- Covers the chips of a small drone's flight board and carries its battery.
- Datum: centre of the board's top, z up, front toward -y.
- Board: hexagon 50 mm across flats, 1.6 mm thick, flats at x = ±25 with notches 7 mm wide and 0.6 mm deep. Chips up to 1.5 mm high.
- Tray below: its clips have lips 12 mm long at x = ±27.55, underside at z = -1.9, clip faces at ±28.7. They must hold this part down.
- Battery cover: webs at x = ±13.4 to ±15 carry hooks 10 mm long, out to ±17.3, upper face at z = 3. They enter at y = -0.2 to 9.8, slide 12.4 mm forward and must stay until pulled with about 9 N. Keels run ahead to y = -17.5.
- Foam pad 12 x 24 x 4 mm, centred at y = -7, under a cell whose underside is at z = 6.3; it pushes with 7 N.
- Sunlight, 5 to 35 °C.
- 2,000 a year.

This part has to clip down, guide a sliding cover and spring, all without screws, so it is moulded. ASA stands the sunlight.

A 1.5 mm plate rests on feet at its six corners, 3 mm above the board, clear of the chips. Two lugs, 16 mm long, reach down past the board's flats; their barbs reach 0.8 mm outward under the tray's lips. Four ribs drop into the notches and stop the plate from shifting.

Two windows take the cover's hooks, and slots 1.8 mm wide guide the 1.6 mm webs forward. A detent 0.7 mm high stands in each slot, on a finger 1.5 mm wide and 11 mm long that springs aside.

The pad's pocket is 0.9 mm deep, so the pad stays put while the cell slides over it. It leaves 2.7 mm for 4 mm of foam. The pocket is 0.8 mm smaller than the pad each way and grips it. Its floor bulges 0.5 mm below the plate to stay 1.1 mm thick.

The model, in CadQuery:

```python
"""Deck."""

import math
import cadquery as cq

PLAY = 0.3  # between moulded pieces
DRAFT, FINE_DRAFT, SHUT_DRAFT = 1, 0.6, 3  # on walls, in bores and on ribs, and where steel shuts on steel
GUIDE = 0.1  # on each side of what is guided
BARB = 0.8  # what a catch overlaps
LEAD_IN = 0.3
DETENT, DETENT_ON, DETENT_LAND, DETENT_OFF = 0.7, 1.4, 0.2, 0.5  # its height and lengths: 27 degrees on, 55 off
FINGER_W, FINGER_L, FINGER_SLIT = 1.5, 11, 1  # the spring that carries a detent, 2.5 N/mm; a pair lets go at 9 N
ROOT_R = 0.5  # at the roots of springs and walls
ROTORS = 6
ARM_ANGLES = [360 / ROTORS * k for k in range(ROTORS)]
FRAME_T = 1.6
HUB_FLAT = 25  # from the middle to a side of the hexagon
NOTCH_W, NOTCH_DEPTH = 7, 0.6
ROUTER_R = 0.5
SHELL_T = 1.5
DECK_FLAT, DECK_GAP = 25.3, 3
END_FOOT, SIDE_FOOT = 8, 3.5
LUG_X, LUG_L, LUG_T, LUG_DROP = 27.4, 16, 1.2, 3.6
LATCH_Z = -2
KEY_T = 1.1  # two ribs inside each lug
DECK_WINDOW_X, DECK_WINDOW_W, DECK_KEY_Y, DECK_KEY_L = 14.2, 7, -0.5, 12
PAD_W = 12
PAD_L = 24
PAD_R = 2
PAD_Y = -7
PAD_RECESS, PAD_RIM, PAD_GRIP = 0.9, 1.1, 0.8  # a pad is this much larger than its pocket
COVER_W = 30
SKIRT_T = 1.6
KEEL_Y = -17.5


def slope(angle):
    return math.tan(math.radians(angle))


def turned(x, y, angle):
    a = math.radians(angle)
    return x * math.cos(a) - y * math.sin(a), x * math.sin(a) + y * math.cos(a)


def hexagon(radius, origin):
    """A hexagon with corners toward +y and -y; radius to a corner."""
    return cq.Workplane("XY", origin=origin).transformed(rotate=(0, 0, 30)).polygon(6, 2 * radius)


def keyholes(window_x, window_w, key_y, key_l, web_in, web_out, end):
    """Two windows that take a hook each, and the slots that guide the hooks forward to end, past a detent on a spring finger."""
    inner, outer, crest = web_in - GUIDE, web_out + GUIDE, key_y - DETENT_ON
    window_l = key_l + 2 * PLAY
    window = cq.Workplane(underside).moveTo(window_x, key_y + window_l / 2).rect(window_w, window_l).extrude(SHELL_T)
    guide = (
        cq.Workplane(underside)
        .polyline([(inner, end - GUIDE), (outer, end - GUIDE), (outer, crest), (outer + LEAD_IN, key_y), (inner, key_y),
                   (inner + DETENT, crest), (inner + DETENT, crest - DETENT_LAND), (inner, crest - DETENT_LAND - DETENT_OFF)])
        .close()
        .extrude(SHELL_T)
    )
    slit = (
        cq.Workplane(underside)
        .moveTo(inner - FINGER_W - FINGER_SLIT / 2, key_y + (FINGER_SLIT - FINGER_L) / 2)
        .slot2D(FINGER_L + FINGER_SLIT, FINGER_SLIT, 90)
        .extrude(SHELL_T)
    )
    return window.union(guide).union(slit).mirror("YZ", union=True)


def lug_face(z):
    """The outside of a lug of the deck, which splays toward its barb; z from the frame's top."""
    return LUG_X - (z - LATCH_Z) * slope(SHUT_DRAFT)


top, barb, key = DECK_GAP + SHELL_T, LUG_X + PLAY / 2 + BARB, HUB_FLAT - NOTCH_DEPTH + PLAY / 2
underside = cq.Plane(origin=(0, 0, DECK_GAP), xDir=(1, 0, 0), normal=(0, 0, 1))
corner = DECK_FLAT / math.cos(math.radians(30))
deck = hexagon(corner, (0, 0, DECK_GAP)).extrude(SHELL_T, taper=DRAFT)

# a foot at each corner, cut from a rim that narrows downward
rim_inside = (DECK_FLAT - SHELL_T + DECK_GAP * slope(DRAFT)) / math.cos(math.radians(30))
rim = (
    hexagon(corner, (0, 0, DECK_GAP))
    .extrude(-DECK_GAP, taper=DRAFT)
    .cut(hexagon(rim_inside, (0, 0, 0)).extrude(DECK_GAP, taper=DRAFT))
)
for angle in ARM_ANGLES:
    size = SIDE_FOOT if angle % 180 else END_FOOT
    x, y = turned(0, corner + size, angle)
    foot = rim.intersect(hexagon(2 * size, (x, y, DECK_GAP)).extrude(-DECK_GAP, taper=DRAFT))
    deck = deck.union(foot)

# barbed lugs, which the tray's clips catch
tip = LUG_L / 2 - (DECK_GAP + LUG_DROP) * slope(DRAFT)
lug_sides = (
    cq.Workplane("YZ")
    .polyline([(tip, -LUG_DROP), (LUG_L / 2, DECK_GAP), (LUG_L / 2, top), (-LUG_L / 2, top), (-LUG_L / 2, DECK_GAP), (-tip, -LUG_DROP)])
    .close()
    .extrude(barb)
)
lug = (
    cq.Workplane("XZ")
    .polyline([(lug_face(-LUG_DROP) - LUG_T, -LUG_DROP), (LUG_X, -LUG_DROP), (barb, LATCH_Z - LEAD_IN), (barb, LATCH_Z), (LUG_X, LATCH_Z),
               (lug_face(top), top), (HUB_FLAT, top), (HUB_FLAT, DECK_GAP), (lug_face(DECK_GAP) - LUG_T, DECK_GAP)])
    .close()
    .extrude(LUG_L / 2, both=True)
    .edges(cq.selectors.NearestToPointSelector((lug_face(DECK_GAP) - LUG_T, 0, DECK_GAP)))
    .fillet(ROOT_R)
    .intersect(lug_sides)
)
deck = deck.union(lug.mirror("YZ", union=True))

# ribs that key it in the frame's notches
key_l = lug_face(DECK_GAP) - LEAD_IN - key
keys = (
    cq.Workplane(underside)
    .moveTo(key + key_l / 2, (NOTCH_W - ROUTER_R - KEY_T) / 2)
    .rect(key_l, KEY_T)
    .extrude(-DECK_GAP - FRAME_T, taper=FINE_DRAFT)
    .faces("<Z")
    .edges("<X")
    .chamfer(2 * LEAD_IN)
    .mirror("XZ", union=True)
    .mirror("YZ", union=True)
)
deck = deck.union(keys)

deck = deck.cut(keyholes(DECK_WINDOW_X, DECK_WINDOW_W, DECK_KEY_Y, DECK_KEY_L, COVER_W / 2 - SKIRT_T, COVER_W / 2, KEEL_Y))

# a sunk pocket holds the pad as the cell slides over it
pocket_floor = (
    cq.Workplane("XY", origin=(0, PAD_Y, DECK_GAP))
    .rect(PAD_W - PAD_GRIP + 2 * PAD_RIM, PAD_L - PAD_GRIP + 2 * PAD_RIM)
    .extrude(SHELL_T - PAD_RECESS - PAD_RIM)
    .edges("|Z")
    .fillet(PAD_R + PAD_RIM)
)
pocket = (
    cq.Workplane("XY", origin=(0, PAD_Y, top))
    .rect(PAD_W - PAD_GRIP, PAD_L - PAD_GRIP)
    .extrude(-PAD_RECESS)
    .edges("|Z")
    .fillet(PAD_R)
)
deck = deck.union(pocket_floor).cut(pocket)

result = deck
```
